- Seals a screwed closure against the rim of a polystyrene bottle, under vacuum in use and against leaks in storage.
- Datum: the closure's flat inner seat, a recess 45.0 mm across. The gasket must stay in it by itself when the closure is off.
- The rim is a flat ring, 38.2 mm inside and 42.2 mm outside. Tightened, it stops 1 mm from the seat.
- Nothing else stops the screw, so the gasket must still have spring left there.
- A passage 24.6 mm across in the seat's middle must stay open.
- The closure is turned to 1 N·m on a 45 x 4 thread.
- Watery samples may touch it. 4 to 40 °C, irradiated once.
- 1,000,000 a year.

A hand torque of 1 N·m gives only about 1,000 / (0.2 x 45) = 110 N of clamping on a rim of 253 mm². Solid rubber would hardly yield to that, so the ring is closed-cell polyethylene foam, which also keeps liquid out of its pores.

It is 1.5 mm thick and is squeezed to 1 mm, by a third. That takes up an uneven rim and leaves foam to press back.

The outside is 45.8 mm, 0.8 mm over the recess, so the ring holds itself in without glue. The 33 mm bore leaves 2.6 mm of foam inside the rim and stays well clear of the air passage.

The shape is flat, with a web of 6.4 mm, so a steel-rule die cuts bore and outline from strip in one stroke. Whether the squeeze is reached at 1 N·m is to be tested.

CAD program (build123d, mm):

```python
"""Gasket."""

from build123d import *

gasket_d = 45.8
gasket_bore = 33
gasket_t = 1.5

with BuildPart() as gasket:
    with BuildSketch():
        Circle(gasket_d / 2)
        Circle(gasket_bore / 2, mode=Mode.SUBTRACT)
    extrude(amount=gasket_t)

result = gasket.part
```
